The top of a steel column has to carry a robot's torso by its floor plate. Design the piece between them. Datum: the column's axis, with z = 0 at its top end.

Requirements:
- Column: 60 mm outside, 50 mm bore, with four M5 threads through its wall at z = −20, at 90° to each other.
- Floor plate: 8 mm thick, its underside at z = 24, with four 9 mm holes on a 42 mm circle, midway between the column's thread directions.
- The torso's shell surrounds the piece with a 72 mm opening between z = 17 and z = 20.
- It carries 18 kg, and 100 N m in any upright plane when both arms brake.
- The torso must come off with hand tools.
- Indoor use; five pieces a year.

Everything here is round about one axis, so the cap is turned from 6061 bar, then drilled and tapped.

A skirt with a 60.2 mm bore slips 37 mm down over the column. The column's end meets a shoulder inside, so the weight passes from face to face, and four radial M5 screws only hold the cap down and stop it turning. The outside is 70 mm, which leaves 1 mm all round in the shell's opening and a 4.9 mm skirt.

The solid top is 24 mm thick, and four M8 threads run right through it. On the 42 mm circle they just clear the column's wall. A 25 mm screw through the floor plate gets 17 mm of thread, about twice its diameter, as suits aluminium. Tilting about the cap's edge, 100 N m pulls the farthest screw with at most 100,000 × 56 / (56² + 2 × 35² + 14²) = 0.97 kN, little for an M8. A 22 mm hole passes through the middle.

The part in FreeCAD (millimetres):

```python
"""Column cap. The column's top end, the brief's z = 0, lies at z = 944 here."""

import math
import FreeCAD as App
import Part
from FreeCAD import Vector

COLUMN_D = 60
COLUMN_Z1 = 944
CAP_D, CAP_Z0, CAP_SCREW_Z, CAP_BOLT_CIRCLE = 70, 907, 924, 42
FLOOR_Z = 968
CLEARANCE = {2: 2.4, 2.5: 2.9, 3: 3.4, 4: 4.5, 5: 5.5, 6: 6.6, 8: 9}
X, Y, Z = Vector(1, 0, 0), Vector(0, 1, 0), Vector(0, 0, 1)


def circle_of(d, count, first=0, z=0):
    """Places on a bolt circle about Z."""
    turns = [math.radians(first + k * 360 / count) for k in range(count)]
    return [Vector(d / 2 * math.cos(t), d / 2 * math.sin(t), z) for t in turns]


def rods(places, way, d, length):
    return [Part.makeCylinder(d / 2, length, p, way) for p in places]


def turned(*profile):
    """Revolves a section of (diameter, z) about Z."""
    points = [Vector(d / 2, 0, z) for d, z in profile]
    face = Part.Face(Part.makePolygon(points + points[:1]))
    return face.revolve(Vector(0, 0, 0), Z, 360)


CAP_OUTSIDE = [(CAP_D - 2, CAP_Z0), (CAP_D, CAP_Z0 + 1), (CAP_D, FLOOR_Z - 0.5), (CAP_D - 1, FLOOR_Z)]
CAP_INSIDE = [(COLUMN_D + 1.2, CAP_Z0), (COLUMN_D + 0.2, CAP_Z0 + 0.5), (COLUMN_D + 0.2, COLUMN_Z1), (22, COLUMN_Z1), (22, FLOOR_Z)]

cap = turned(*CAP_OUTSIDE, *CAP_INSIDE[::-1])
holes = rods(circle_of(CAP_BOLT_CIRCLE, 4, 45, FLOOR_Z), -Z, 8, FLOOR_Z - COLUMN_Z1)  # M8
for way in (X, Y, -X, -Y):
    # from the axis out through the wall
    holes += rods([Z * CAP_SCREW_Z], way, CLEARANCE[5], CAP_D)
for hole in holes:
    cap = cap.cut(hole)

result = cap
Part.show(result)
```
